- Job: keeps a built-up crank from sliding off the end of a gearmotor shaft.
- Datum: the shaft's axis, with x towards the crank pin.
- Shaft: 5.4 mm across, ending flush with the hubs that it drives, which are 19 mm in diameter. A pilot in its end takes a 2.2 mm screw with a 4.2 mm head.
- Outside lies the crank disc, with a 4.8 mm hole in its middle for that head.
- Two more 2.2 mm screws run from the hubs into the disc, at (0, 6) and (0, -6), and draw the stack together.
- The crank pin's knurled tail, 1.9 mm, passes through at (6, 0) and must be gripped.
- The hubs and this part turn in a 20 mm hole of a fixed plate. The disc, 25 mm in diameter, turns outside that plate.
- Load: up to 14 N at the crank pin.
- Dry indoor use, 40,000 a year.

The screw's 4.2 mm head is narrower than the 5.4 mm shaft and would hardly catch the hubs, so something has to bridge the shaft's end. A plain disc of 2.5 mm plywood does it, cut by laser like the plates on both sides of it.

It is 19 mm in diameter, as the hubs are, and turns with 0.5 mm of room all round in the fixed plate.

The holes differ by task. The middle one and the two at 6 mm are 2.4 mm, so the screws slip through and pull: the first against the shaft, the others against the disc beyond. Threads cut in this plate could hold the stack apart. The pin's hole is 1.76 mm, and the 1.9 mm knurl bites into it.

At least 2.3 mm of wood remains between any hole and the rim.

The part in CadQuery (millimetres):

```python
"""Hub cap."""

import cadquery as cq

PLY = 2.5
PILOT, CLEAR = 1.76, 2.4
THROW = 6
HUB_D = 19
STACK_SCREW_R = 6

STACK_SCREWS = [(0, -STACK_SCREW_R), (0, STACK_SCREW_R)]

result = (
    cq.Workplane("XY")
    .circle(HUB_D / 2)
    .pushPoints([(0, 0), *STACK_SCREWS])
    .circle(CLEAR / 2)
    .pushPoints([(THROW, 0)])
    .circle(PILOT / 2)
    .extrude(PLY / 2, both=True)
)
```
